- A valve's position indicator turns under a clear dome. This fixed part lets a person on either side see the face that counts.
- Heights are from the ledge it stands on, a ring 27 mm inside and 34.5 mm outside. The bore round it rises to 9.2 mm and hides what is below.
- The ledge has a 2.2 mm hole, 2 mm deep, 15.6 mm from the axis. The two viewing directions lie on the line through hole and axis.
- Indicator: 25 mm across, from 8.2 to 24.2 mm, with a screw head up to 26.4 mm. With the valve shut, two round faces 19 to 20.5 mm wide look along the viewing line; with it open, two flat ones about 15 mm wide.
- Dome: its lower end is a ring at 1.4 mm, 31.8 mm inside and 34.2 mm outside. Inside it narrows by 1° a side to a roof at 29.2 mm.
- No load but its own weight; dry.
- 4,000 needed yearly.

Between indicator and dome there is about 3.3 mm a side. A 1.4 mm wall leaves 1.3 mm to the turning indicator and 0.6 mm to the dome. I mould the part in yellow ABS, as a cup 30.6 mm across at the foot and 28.9 mm high, with 1° of draft.

Two opposite windows start 10.7 mm above the ledge, just clear of the bore's edge. They are 17 to 18 mm wide, narrower than the indicator's round faces, so one such face fills a window's width. The flat ones are narrower, so strips of round face show beside them.

The windows run up through the shoulder and leave a disc of roof between them. Tool steel can then reach them from above, and the mould needs no slides.

A 34 mm foot, 1.2 mm thick, centres the shell in the bore. It reaches under the dome's lower end with 0.2 mm of play, so no screws are needed. A 2 mm peg in the ledge's hole keeps the windows on the viewing line.

The model, in FreeCAD:

```python
"""Shell. The ledge is at z = LEDGE_Z, 113.8 mm above the program's origin."""

from math import radians, tan
import FreeCAD as App
import Part
from FreeCAD import Vector

COLLAR_TOP = 123
DOME_H = 22
LEDGE_Z = 113.8
SHELL_D, SHELL_FOOT, SHELL_WALL, SHELL_TOP, WINDOW_W = 30.6, (34, 1.2), 1.4, 142.7, 18
PEG_D, PEG_R = 2, 15.6  # keys the shell


def slope(angle):
    return tan(radians(angle))


def cup(d, z0, z1, edge):
    """A solid thimble with 1 degree of draft, d across at its foot."""
    height = z1 - z0
    body = Part.makeCone(d / 2, d / 2 - height * slope(1), height, Vector(0, 0, z0))
    rim = [e for e in body.Edges if e.CenterOfMass.z > z1 - 0.01]
    return body.makeFillet(edge, rim)


room = cup(SHELL_D - 2 * SHELL_WALL, LEDGE_Z, SHELL_TOP - SHELL_WALL, 2.6)

shell = cup(SHELL_D, LEDGE_Z, SHELL_TOP, 4)
foot = Part.makeCylinder(SHELL_FOOT[0] / 2, SHELL_FOOT[1], Vector(0, 0, LEDGE_Z))
peg = Part.makeCylinder(PEG_D / 2, 2, Vector(PEG_R, 0, LEDGE_Z - 2))
shell = shell.multiFuse([foot, peg]).removeSplitter()
shell = shell.cut(room)

# two windows
z0, z1 = COLLAR_TOP + 1.5, COLLAR_TOP + DOME_H
top = WINDOW_W / 2
bottom = top - (z1 - z0) * slope(1)
outline = Part.makePolygon([
    Vector(-20, -bottom, z0),
    Vector(-20, bottom, z0),
    Vector(-20, top, z1),
    Vector(-20, -top, z1),
    Vector(-20, -bottom, z0),
])
slot = Part.Face(outline).extrude(Vector(40, 0, 0))
core_r, core_h = (SHELL_D - 8) / 2, DOME_H + 2
core = Part.makeCone(core_r + core_h * slope(1), core_r, core_h, Vector(0, 0, COLLAR_TOP))
windows = slot.cut(core)

result = shell.cut(windows).removeSplitter()
Part.show(result)
```
